- Covers the right end of a router's moving bridge and the drive motor in front of it.
- Datum: x outward from the cover's inner edge; y = 0 at the bridge's mid-depth, rearward positive; z = 0 at the lower edge, 5 mm above fixed covers.
- Motor: 80 mm square, axis at (247, -252), top at z = 161, plugs 62 mm outward.
- Bridge: end plate at x = 353, y = -175 to 110, up to z = 550. Leads loop outside it to x = 411.
- A bellows folds up into the cover from the inner side, its front at y = -175.
- M5 threads: on brackets at x = 67 and 287, on top (y = 88, z = 550.5) and behind (z = 65, y = 203.7); on a front frame at x = 45 and 289, z = 12, y = -335.3.
- A flat sheet, welded on at x = 450.5, closes the outer side.
- Moves at 0.75 m/s; foam dust. 60 a year.

One strip of 1.52 mm DC01 wraps over everything: up the back, over the bridge, down to a step, forward over the motor and down the front. It is laser-cut and folded, then welded to its flat side and powder-coated. At 60 a year this needs no tooling.

The back part is 552 mm high, so its top rests on brackets and end plate. The riser of the step stands at y = -178, which leaves 1.5 mm to the bellows. The front part is 360 mm high and reaches y = -337, where it lies on the front frame. Its upper front edge is rolled to a 25 mm inside radius; the other bends are 1.5 mm.

The inner side stays open, because the bellows needs that space when the head comes near. Six 5.5 mm holes match the threads on top, back and front, and all screws go in from outside. The front's lower edge is cut straight, without a notch for leads: none passes there, and an opening of 45 x 38 mm would only let foam dust in.

The model, in FreeCAD:

```python
"""Right housing."""

import math

import FreeCAD as App
import Part
from FreeCAD import Vector

BACK = Vector(0, 1, 0)
FRONT = Vector(0, -1, 0)
UP = Vector(0, 0, 1)


def row(pitch, count):
    return [(i - (count - 1) / 2) * pitch for i in range(count)]


SHEET, SHEET_R = 1.52, 1.5  # covers, and their inside bend radius
WALL = 4.76
CLEAR = {3: 3.4, 4: 4.5, 5: 5.5, 6: 6.6, 8: 9, 10: 11, 12: 13.5, 16: 17.5}
CARRIAGE_Y = -500
SIDE_X = 1420
CARRIAGE_L = 537
BRIDGE_D = 203.2
BRIDGE_H = 406.4
BRIDGE_Y, BRIDGE_Z = -438, 1545
BRIDGE_BACK = BRIDGE_Y + BRIDGE_D / 2
BRIDGE_TOP = BRIDGE_Z + BRIDGE_H
HOUSING_X, HOUSING_W, HOUSING_Z, HOUSING_STEP, HOUSING_TOP = 1253, 452, 1503, 1863, 2055
HOUSING_FRONT = CARRIAGE_Y - CARRIAGE_L / 2 - WALL - SHEET  # it is screwed to the frame of the front bellows
HOUSING_MID, HOUSING_BACK, HOUSING_R = -616, BRIDGE_BACK + HOUSING_TOP - BRIDGE_TOP, 25
HOUSING_SCREWS = [(u, 1515) for u in row(244, 2)]
STAY_X, STAY_Y, STAY_Z = 1430, -372, 1590  # a housing has one stay on top of the bridge and one behind it
STAY_LIP_SCREWS = [(x, 22) for x in row(220, 2)]


def drill(shape, d, way, points, depth):
    """Holes into the face that looks toward `way`."""
    return shape.cut([Part.makeCylinder(d / 2, depth, Vector(*point), -way) for point in points])


def round_corners(points, radii):
    """Closed wire through the points, with its square corners rounded."""
    edges, ends = [], []
    for i, (point, radius) in enumerate(zip(points, radii)):
        to_last = (points[i - 1] - point).normalize()
        to_next = (points[(i + 1) % len(points)] - point).normalize()
        start, end = point + to_last * radius, point + to_next * radius
        if radius:
            middle = point + (to_last + to_next) * (radius * (1 - math.sqrt(0.5)))
            edges.append(Part.Arc(start, middle, end).toShape())
        ends.append((start, end))
    for a, b in zip(ends, ends[1:] + ends[:1]):
        edges.append(Part.makeLine(a[1], b[0]))
    return Part.Wire(Part.sortEdges(edges)[0])


def folded(face, radii, thick=SHEET):
    """Section of a sheet with square folds. The metal lies to the left of the line through `face`; radii are inside ones."""
    points = [Vector(0, y, z) for y, z in face]
    ways = [(b - a).normalize() for a, b in zip(points, points[1:])]
    lefts = [Vector(0, -way.z, way.y) for way in ways]
    mitres = [lefts[0], *[a + b for a, b in zip(lefts, lefts[1:])], lefts[-1]]
    other = [point + mitre * thick for point, mitre in zip(points, mitres)]
    outside = [a.cross(b).x > 0 for a, b in zip(ways, ways[1:])]
    face_radii = [0, *[r + thick * out for r, out in zip(radii, outside)], 0]
    other_radii = [0, *[r + thick * (not out) for r, out in zip(radii, outside)], 0]
    return Part.Face(round_corners(points + other[::-1], face_radii + other_radii[::-1]))


def shifted(points, x, y):
    return [(a - x, b - y) for a, b in points]


HOUSING_FACE = shifted([(HOUSING_BACK, HOUSING_Z), (HOUSING_BACK, HOUSING_TOP), (HOUSING_MID, HOUSING_TOP), (HOUSING_MID, HOUSING_STEP),
                        (HOUSING_FRONT, HOUSING_STEP), (HOUSING_FRONT, HOUSING_Z)], BRIDGE_Y, HOUSING_Z)
hand = 1

section = folded(HOUSING_FACE, [SHEET_R, SHEET_R, SHEET_R, HOUSING_R])
wrap = section.extrude(Vector(hand * (HOUSING_W - SHEET), 0, 0))
wrap = drill(wrap, CLEAR[5], FRONT, [(hand * (SIDE_X + u - HOUSING_X), HOUSING_FRONT - BRIDGE_Y, z - HOUSING_Z) for u, z in HOUSING_SCREWS], SHEET)
for x, y in STAY_LIP_SCREWS:
    along = hand * (STAY_X + x - HOUSING_X)
    wrap = drill(wrap, CLEAR[5], UP, [(along, STAY_Y + y - BRIDGE_Y, HOUSING_TOP - HOUSING_Z)], SHEET)
    wrap = drill(wrap, CLEAR[5], BACK, [(along, HOUSING_BACK - BRIDGE_Y, STAY_Z - y - HOUSING_Z)], SHEET)

result = wrap
Part.show(result)
```
